- Holds a drone's airspeed probe under the right wing, and closes the opening through which its sensor is reached.
- Opening in the wing's underside: a recess 46.4 mm along the chord by 50.4 mm, 1.2 mm deep. Four 2.2 mm tapping screws stand 39.6 by 43.6 mm apart.
- Probe: 6 mm across, 40 long. Its axis lies 24.7 mm below the wing's skin, and its mouth 52.3 mm ahead of the recess's front edge.
- The probe's side holes, 18 mm behind its mouth, must stand in free air.
- Two hoses, 2.5 mm across, lead from the probe's rear end to a sensor 18 x 18 x 8 mm inside the wing.
- Air load is under 1 N at 25 m/s; handling is worse.
- One per aircraft, ten a year.

The hoses need a closed channel with a bend in it, which can't be drilled in one go. Sintered in PA12, cover, arm and channel are one piece, with the cover lying flat in the bed.

The cover is a plate of 46 x 50 x 1.2 mm, flush with the wing. A pylon 5.2 mm thick sweeps forward from it to the probe. It holds the probe from 24 mm behind the mouth, so the side holes stand 6 mm clear of it. The socket has a bore of 6.3 mm, which is 0.3 mm loose on the probe, so the probe's last 16 mm are glued in.

Both hoses run inside the pylon, in a channel 6 x 3 mm that leaves 1.1 mm of wall at each side. It comes out on the cover's inner face, where the sensor is stuck. So probe, hoses and sensor come off together, with four screws.

The part in build123d (millimetres):

```python
"""Pitot mount. A cover with a swept pylon, which holds the pitot-static tube clear of the wing; both hoses run up inside it to the sensor.

x runs aft along the cover, y down out of the wing, z outboard. The cover's outer face lies at y = 7.2, its front edge at x = -17.5, and the probe's axis at z = 0.
"""

import math
from itertools import pairwise
from typing import NamedTuple
from build123d import *

class Foil(NamedTuple):
    """A NACA four-digit section; thickness and camber are shares of the chord."""
    chord: float
    thick: float
    camber: float = 0.0


EDGE = 1.0                     # thickness of trailing edges
FIT = 0.3                      # a printed bore over its tube
SCREW_CLEAR = 2.4
WING = Foil(210, 0.12, 0.04)
SERVO_CASE, SERVO_SHAFT_X = (23, 12, 27), 6          # of the wing's servos; their covers and this one share a frame
SERVO_MID = SERVO_CASE[0] / 2 - SERVO_SHAFT_X
COVER_T = 1.2
COVER_CORNER = 3.2
PITOT_COVER = (-17.5, 28.5, -25, 25)
WING_SERVO_Y = 93
PITOT_X, PITOT_AT, PITOT_D, PITOT_L = -470, (24, -31), 6, 40                       # under the right wing; (y, h) of its mouth, aft of the wing's leading edge and up from its chord plane
PITOT_FREE = 24
PYLON_END = 53
HOSE_D = 2.5
RIGHT = (-1, 0, 0)
COVER_Y = SERVO_CASE[1] / 2 + COVER_T                # outer face of the cover


def surface(foil, y, side):
    """Height of the upper (1) or lower (-1) surface, or of the mean line (0), at y behind the leading edge."""
    s = y / foil.chord
    half = 5 * foil.thick * (0.2969 * math.sqrt(s) - 0.126 * s - 0.3516 * s ** 2 + 0.2843 * s ** 3 - 0.1036 * s ** 4)
    mean = foil.camber * (1 - ((s - 0.4) / (0.4 if s < 0.4 else 0.6)) ** 2)
    return foil.chord * (mean + side * half) + side * s * EDGE / 2


def slope(foil, y, side):
    return (surface(foil, y + 0.01, side) - surface(foil, y - 0.01, side)) / 0.02


def block(xs, ys, zs):
    (x0, x1), (y0, y1), (z0, z1) = sorted(xs), sorted(ys), sorted(zs)
    return Solid.make_box(x1 - x0, y1 - y0, z1 - z0, Plane((x0, y0, z0)))


def rod(d, start, end):
    way = Vector(end) - Vector(start)
    return Solid.make_cylinder(d / 2, way.length, Plane(start, z_dir=way))


def spot(place, *point):
    return (place * Pos(*point)).position


def under_wing(x, y):
    """The frame of a cover that lies flush with the wing's underside."""
    middle = y + SERVO_MID
    lean = math.atan(slope(WING, middle, -1))
    chordwise, inward = Vector(0, math.cos(lean), math.sin(lean)), Vector(0, -math.sin(lean), math.cos(lean))
    return Location(Plane(Vector(x, middle, surface(WING, middle, -1)) + inward * COVER_Y - chordwise * SERVO_MID, x_dir=chordwise, z_dir=RIGHT))


PITOT_BAY = under_wing(PITOT_X, WING_SERVO_Y)


def cover_screws(cover):
    x0, x1, z0, z1 = cover
    return [(x, z) for x in (x0 + COVER_CORNER, x1 - COVER_CORNER) for z in (z0 + COVER_CORNER, z1 - COVER_CORNER)]


def cover_plate(cover):
    x0, x1, z0, z1 = cover
    with BuildPart() as plate:
        add(block((x0, x1), (COVER_Y - COVER_T, COVER_Y), (z0, z1)))
        fillet(plate.edges().filter_by(Axis.Y), 1.5)
        add([rod(SCREW_CLEAR, (x, 0, z), (x, COVER_Y, z)) for x, z in cover_screws(cover)], mode=Mode.SUBTRACT)
    return plate.part


PITOT_MOUTH = spot(PITOT_BAY.inverse(), PITOT_X, *PITOT_AT)
HOSE_WAY = ((PITOT_MOUTH.X + PITOT_L, PITOT_MOUTH.Y), (PITOT_MOUTH.X + PITOT_L + 5, PITOT_MOUTH.Y), (1, COVER_Y - COVER_T))

x, y = PITOT_MOUTH.X, PITOT_MOUTH.Y
with BuildPart() as mount:
    add(cover_plate(PITOT_COVER))
    with BuildSketch():
        Polygon((x + PITOT_FREE + 1, y), (-14, COVER_Y - 0.5), (20, COVER_Y - 0.5), (x + PYLON_END, y), align=None)
    extrude(amount=2.6, both=True)
    add(rod(PITOT_D + 2.4, (x + PITOT_FREE, y, 0), (x + PYLON_END, y, 0)))
    add(rod(PITOT_D + FIT, (x, y, 0), (x + PITOT_L, y, 0)), mode=Mode.SUBTRACT)
    with BuildSketch():
        for start, end in pairwise(HOSE_WAY):
            SlotCenterPoint((Vector(start) + Vector(end)) / 2, end, 2 * HOSE_D + 1)
    extrude(amount=(HOSE_D + 0.5) / 2, both=True, mode=Mode.SUBTRACT)

result = mount.part
```
